A drone's motor pod needs a bottom closure that also carries the motor's speed controller and takes away its heat, about 10 W in hover. From the pod's axis and bottom rim, with 0° pointing outward along the arm, the pod offers a 54 mm bore 4.5 mm deep and three M3 threads at radius 22.5 (0°, 120°, 240°); the round controller board's underside lies 7.5 mm above the rim, with screws at radius 22 (60°, 180°, 300°) and hot transistors over a 16 × 20 mm area centred 3 mm inboard, reached through a soft pad 1.2 mm thick when squeezed. It works in rain, any water inside must drain both level and with the arm folded down, and 900 are made each year.

Heat decides the material: 6061 takes it from the transistors and gives it to the air outside. The disc is turned to 53.9 mm, and the posts and plateau are then milled on its inner face.

A plateau rises under the transistors to within the pad's 1.2 mm. Its rim stands 0.6 mm high and keeps the pad in place. Three posts, 6 mm across, hold the board 3 mm above the disc. Their threads end 1.2 mm short of the outer face, so they open no path for water.

A groove in the edge leaves 1.2 mm for a 1.5 mm O-ring, a squeeze of 20 %. Countersunk screws keep the underside flush.

Two 2 mm drains sit at radius 23.5, 30° either side of the outward direction. That side becomes the lowest when the arm folds down. Alone, they don't empty the pod then: their lower edges lie 23.5 × cos 30° + 1 = 21.4 mm from the axis, but beside the outward screw's boss the pod's room reaches 25.6 mm, so water 4.2 mm deep stays and wets the board's edge. Those lowest places lie over the O-ring's groove, where the cap can't be drilled. The pod's designer is therefore asked for two more 2 mm drains through the outward side of the pod's wall, parallel to the arm, centred 7.9 mm either side of the axis and 5.5 mm above the rim, so that their lower edges are flush with the cap's inner face. They belong to the pod, so the model below, which is the cap alone, doesn't show them. The outer face also has a recess 32 mm wide and 2 mm deep.

CAD program (OpenSCAD, mm):

```openscad
// Pod cap. Closes the pod, carries the speed controller and is its heat sink.
// Heights count from the arm's axis, 18 mm above the pod's bottom rim; x points outward along the arm.

$fn = 96;
eps = 0.01;

CLEAR = 3.4;  // clearance holes
COUNTERSINK = 6.72;  // countersink for ISO 10642 M3
RING_CORD = 1.5;
RING_GROOVE_W = 2.1;
POD_D = 58;
POD_WALL = 2;
POD_BOTTOM = -18;
CAP_T = 4.5;
CAP_SCREW_R = 22.5;
CAP_ANGLES = [0, 120, 240];
CAP_TOP = POD_BOTTOM + CAP_T;
CAP_RECESS_D = 32;
CAP_RECESS = 2;
// on the side that is lowest when the arm is folded
CAP_DRAIN_D = 2;
CAP_DRAIN_R = 23.5;
CAP_DRAIN_ANGLES = [-30, 30];
ESC_Z = -10.5;
ESC_SCREW_R = 22;
ESC_ANGLES = [60, 180, 300];
ESC_POST_D = 6;
ESC_TAP = 6.3;
SINK = [16, 20];
SINK_X = -3;
PAD_GAP = 1.2;
PAD_POCKET = 0.6;

function polar(r, angle) = [r * cos(angle), r * sin(angle)];

CAP_SCREWS = [for (a = CAP_ANGLES) polar(CAP_SCREW_R, a)];
ESC_SCREWS = [for (a = ESC_ANGLES) polar(ESC_SCREW_R, a)];
CAP_DRAINS = [for (a = CAP_DRAIN_ANGLES) polar(CAP_DRAIN_R, a)];

module pillars(d, places, z0, z1) {
    for (p = places)
        translate([p[0], p[1], z0])
            cylinder(d = d, h = z1 - z0);
}

// A box between heights, centred on x, with its upright edges rounded to r.
module block(size, x, z0, z1, r) {
    translate([x, 0, z0])
        linear_extrude(z1 - z0)
            offset(r)
                square([size[0] - 2 * r, size[1] - 2 * r], center = true);
}

// A half section (place along the axis, diameter) revolved about Z.
module turned(corners) {
    rotate_extrude($fn = 192)
        polygon([for (c = corners) [c[1] / 2, c[0]]]);
}

CAP_D = POD_D - 2 * POD_WALL - 0.1;
CAP_GROOVE_D = POD_D - 2 * POD_WALL - 1.6 * RING_CORD;
CAP_RING_Z = POD_BOTTOM + 2.4;

g0 = CAP_RING_Z - RING_GROOVE_W / 2;
g1 = CAP_RING_Z + RING_GROOVE_W / 2;

difference() {
    union() {
        turned([
            [POD_BOTTOM + CAP_RECESS, 0],
            [POD_BOTTOM + CAP_RECESS, CAP_RECESS_D],
            [POD_BOTTOM, CAP_RECESS_D],
            [POD_BOTTOM, CAP_D],
            [g0, CAP_D],
            [g0, CAP_GROOVE_D],
            [g1, CAP_GROOVE_D],
            [g1, CAP_D],
            [CAP_TOP - 0.3, CAP_D],
            [CAP_TOP, CAP_D - 0.6],
            [CAP_TOP, 0]
        ]);
        block([SINK[0] + 2.4, SINK[1] + 2.4], SINK_X, CAP_TOP - eps, ESC_Z - PAD_GAP + PAD_POCKET, 3.5);
        pillars(ESC_POST_D, ESC_SCREWS, CAP_TOP - eps, ESC_Z);
    }
    block([SINK[0] + 0.4, SINK[1] + 0.4], SINK_X, ESC_Z - PAD_GAP, ESC_Z, 2.5);  // keeps the thermal pad
    pillars(3, ESC_SCREWS, ESC_Z - ESC_TAP, ESC_Z + eps);
    pillars(CLEAR, CAP_SCREWS, POD_BOTTOM - eps, CAP_TOP + eps);
    pillars(CAP_DRAIN_D, CAP_DRAINS, POD_BOTTOM - eps, CAP_TOP + eps);
    for (p = CAP_SCREWS)
        translate([p[0], p[1], POD_BOTTOM - eps])
            cylinder(r1 = COUNTERSINK / 2 + eps, r2 = 1.5, h = COUNTERSINK / 2 - 1.5 + eps);
}
```
